This tube guides balls between two throwing wheels and carries both wheel units. It rolls by hand to change the spin. Positions run along its axis from the wheels' centre line, forward positive.

- Balls: up to 40.6 mm. The supply hose ends at -119.
- Wheels: 80 mm diameter, 20 wide, axes 58 mm above and below; worn to 74 mm they are set 3 mm nearer.
- Motor plates, 3 mm thick, on both sides, 26 mm from the axis; M4 x 8 screws at ±14.
- It turns in two rings, bore 50.15: -117 to -105 and -84 to -72.
- An M5 thumb screw at -96.5 locks it at any angle; a second screw there keeps it in.
- Two 3 mm stop pins at 29.8 mm radius, one above and one below, both 5.2 mm to the right of the axis, from -73 to -65, limit the roll to 90° each way.
- A leaf spring 8 mm wide on the right side, M3 screw at -58, dips into the bore from -52 to -28.
- Complete head: 1.1 kg. 2,000 a year.

Bore and journal must share an axis, so the barrel is turned from 6061-T6 tube; flats and windows are then milled. The 42 mm bore leaves 0.7 mm a side round the largest ball.

The 50 mm journal runs in the rings, and the step to 56 mm at -72 takes up end thrust. A groove 47 mm across and 6 wide receives both screws: it holds the barrel in while it turns and leaves 2.5 mm of wall. An M4 hole at -68 takes the screw whose head meets the stop pins.

Flats 52 mm apart seat the motor plates. The wall there is 5 mm, so an M4 x 8 screw through a 3 mm plate ends flush with the bore.

The wheel windows are 24 x 60 mm. That gives the tyre 2 mm each side and 3.5 mm at each end, where it crosses the outer surface. Ahead of them 20 mm of full ring ties the two sides together. A 12 x 28 mm window lets the leaf spring in.

The model, in OpenSCAD:

```openscad
// Barrel. z runs forward along its axis from the wheels' centre line, x to the right and y down; only NIP_Y and LOCK_Y are measured from the robot's column.

$fn = 96;
eps = 0.1;

JOURNAL_D = 50;
NIP_Y = 223;
LOCK_Y = 126.5;
BARREL_D = 56;
BARREL_BORE = 42;
BARREL_AF = 52;
BARREL_Y = [-118, -72, 50];
BARREL_FLAT = [-64, 32];
BARREL_SLOT = [60, 24, 4.5];
BARREL_SCREWS = [-14, 14];
STOP_Y = -68;
CATCH_Y = -52;
CATCH_SCREW = -58;
CATCH_SLOT = [28, 12, 4.5];
EDGE = 1;

LOCK_GROOVE = [JOURNAL_D - 3, LOCK_Y - NIP_Y - 3, LOCK_Y - NIP_Y + 3];
CATCH_WINDOW = CATCH_Y - 1 + CATCH_SLOT[0] / 2;

// A hole from the z axis outward.
module radial(z, degrees, d, reach = 50) {
    translate([0, 0, z])
        rotate([0, 90, degrees])
            cylinder(d = d, h = reach);
}

module groove(d, z0, z1) {
    translate([0, 0, z0])
        difference() {
            cylinder(r = d / 2 + 5, h = z1 - z0);
            translate([0, 0, -eps])
                cylinder(d = d, h = z1 - z0 + 2 * eps);
        }
}

// Two milled flats that face +x and -x.
module flats(across, z0, z1) {
    for (s = [-1, 1])
        translate([s * (across / 2 + 10), 0, (z0 + z1) / 2])
            cube([20, 100, z1 - z0], center = true);
}

// A slot's outline from its (length, width, corner radius), its length along y.
module slot(size) {
    offset(r = size[2])
        square([size[1] - 2 * size[2], size[0] - 2 * size[2]], center = true);
}

// A turned sleeve with chamfered mouths.
module sleeve() {
    journal = JOURNAL_D / 2;
    body = BARREL_D / 2;
    bore = BARREL_BORE / 2;
    rear = BARREL_Y[0];
    front = BARREL_Y[2];
    rotate_extrude()
        polygon([
            [journal - EDGE, rear],
            [journal, rear + EDGE],
            [journal, BARREL_Y[1]],
            [body, BARREL_Y[1]],
            [body, front - EDGE],
            [body - EDGE, front],
            [bore + EDGE, front],
            [bore, front - EDGE],
            [bore, rear + EDGE],
            [bore + EDGE, rear]
        ]);
}

difference() {
    sleeve();
    groove(LOCK_GROOVE[0], LOCK_GROOVE[1], LOCK_GROOVE[2]);
    flats(BARREL_AF, BARREL_FLAT[0], BARREL_FLAT[1]);
    rotate([90, 0, 0])
        linear_extrude(height = 2 * BARREL_D, center = true)
            slot(BARREL_SLOT);
    for (z = BARREL_SCREWS, side = [0, 180])
        radial(z, side, 4);
    radial(STOP_Y, 180, 4);
    translate([0, 0, CATCH_WINDOW])
        rotate([90, 0, 90])
            linear_extrude(height = BARREL_D)
                slot(CATCH_SLOT);
    radial(CATCH_SCREW, 0, 3);
}
```
